A gripper carries a full paper cup by two alike fingers, one turned over. Measure along the tool from its mounting face, and sideways from the middle between the jaws; mm.

1. With the cup held, each jaw's flat underside is 9 wide, centred 7 from the middle, from 56 to 72 along. It has M3 threads, 8 deep, at 60 and 68, for M3 x 12 screws.
2. The cup's middle lies at 115. It is 75 across just under its rolled rim, which is 80 across. The rim's underside is level with the jaws' underside.
3. From there each jaw can close 2 further and open 13.
4. Once the cup stands, the gripper backs away along the tool.
5. Grip 40 N; full cup 0.35 kg.
6. Food area, wiped daily. 240 a year.

The rim gives a better hold than friction on paper. The finger lies flat under the jaw, so its top meets the rim's underside, and a 37.5 mm radius fits the cup just below. The rim overlaps the finger by 2.5 mm, of which 2.2 mm lie flat beyond the broken edge, and carries the weight.

The arc runs 22 mm past the cup's middle, its rounded tip included, so the cup cannot slide out forward. There the tips are 63 mm apart when gripping and 89 mm when open, which lets the 75 mm cup pass.

A flat shape suits laser cutting from 6 mm 6061-T6, then anodising. Six millimetres also leaves 6 mm of an M3 x 12 in the jaw.

With plain corners, the inner one of the tip would be a 54° point, which can cut the hand that wipes it. So the laser rounds all corners of the outline to 1 mm, and the edges of both faces and of the holes are broken by 0.3 mm, ahead of anodising. The rounding widens the gap between the tips by 1.8 mm, so they still hold the cup.

The arc is 7 mm wide. Even with the full lever from the outer screw, 40 N × 47 mm on 6 × 7² / 6 = 49 mm³, less 1% for the broken edges, gives 39 MPa. The inner edge stays 2.5 mm off the middle, so the pair can close 2 mm each without touching.

The part in CadQuery (millimetres):

```python
"""Cup finger. Flat: x runs along the tool, y away from the cup's middle."""

import cadquery as cq

CLEAR = {3: 3.4, 4: 4.5, 5: 5.5, 6: 6.6, 8: 9}
CUP_Z = 115
CUP_RIM = 80
CUP_TOP = 75
JAW_Y = 7
JAW_W = 9
JAW_HOLES_Z = (60, 68)
FINGER_T, FINGER_W, FINGER_TIP = 6, 7, 22
CORNER_R, EDGE_BREAK = 1, 0.3  # they spare the hand that wipes the finger

bounds = (
    cq.Workplane("XY")
    .moveTo(0, JAW_Y - JAW_W / 2)
    .rect(CUP_Z + FINGER_TIP, CUP_RIM, centered=False)
    .extrude(FINGER_T)
)

finger = (
    cq.Workplane("XY")
    .moveTo(CUP_Z, 0)
    .circle(CUP_TOP / 2 + FINGER_W)
    .extrude(FINGER_T)
    .moveTo(JAW_HOLES_Z[0] - 4, 0)
    .rect(30, JAW_Y + FINGER_W, centered=False)
    .extrude(FINGER_T)
    .moveTo(CUP_Z, 0)
    .circle(CUP_TOP / 2)
    .cutBlind(FINGER_T)
    .intersect(bounds)
    .edges("|Z")
    .fillet(CORNER_R)
)
finger = (
    finger.pushPoints([(z, JAW_Y) for z in JAW_HOLES_Z])
    .circle(CLEAR[3] / 2)
    .cutBlind(FINGER_T)
    .faces("<Z or >Z")
    .edges()
    .chamfer(EDGE_BREAK)  # both faces, with their holes
)

result = finger
```
